A polyurethane rod seal in an air cylinder needs firm support behind its heel, because the circlip that retains it touches only the outer part. Design the ring that goes between them.

Datum: the rod's axis and the cover's outer face.

- Rod: 12 mm, hard chromed, sliding 160 mm each stroke. It must not be scratched.
- Cover bore: 20 mm, 9.7 mm deep.
- Circlip groove: from 1.8 to 2.9 mm deep. The fitted circlip's inner edge is at 16.4 mm diameter.
- Seal: 12 x 20 x 5 mm, at the bottom of the bore.
- Pressure: 2 bar in use, 6 bar in a fault, so up to 120 N on the ring.

Greased for life, indoors. 120 a year.

Between circlip groove and seal there are 9.7 - 2.9 - 5 = 1.8 mm. A 1.5 mm ring fills this and leaves 0.3 mm for tolerances.

The ring must carry the heel almost to the rod and yet never touch it. Its outside is 19.9 mm, so it can shift 0.05 mm in the bore. Its hole is 12.3 mm, 0.15 mm clear of the rod all round. The bore therefore stops it before it reaches the chrome.

Inside the circlip it overhangs about 2 mm. At 6 bar that bends it with only some 3 MPa, so strength does not decide the material. Brass C360 turns, drills and parts off the bar quickly, and it is softer than the chrome if dirt ever brings them together. Tumbling removes the burrs that could cut the seal.

CAD program (build123d, mm):

```python
"""Seal washer. z runs along the rod's axis into the cover; z = 0 is the face toward the circlip, 2.9 inside the cover's outer face."""

from build123d import *

ROD_D = 12
SEAL_D = 20
SEAL_WASHER = (ROD_D + 0.3, SEAL_D - 0.1, 1.5)  # carries the seal's whole heel


def turned(*profile, mode=Mode.ADD):
    """A body of revolution about z, from (diameter, z) corners."""
    with BuildPart(mode=Mode.PRIVATE) as body:
        with BuildSketch(Plane.XZ):
            with BuildLine():
                Polyline([(d / 2, z) for d, z in profile], close=True)
            make_face()
        revolve(axis=Axis.Z)
    add(body.part, mode=mode)


def make_sleeve(bore, d, length):
    with BuildPart() as sleeve:
        turned((bore, 0), (d, 0), (d, length), (bore, length))
    return sleeve.part


result = make_sleeve(*SEAL_WASHER)
```
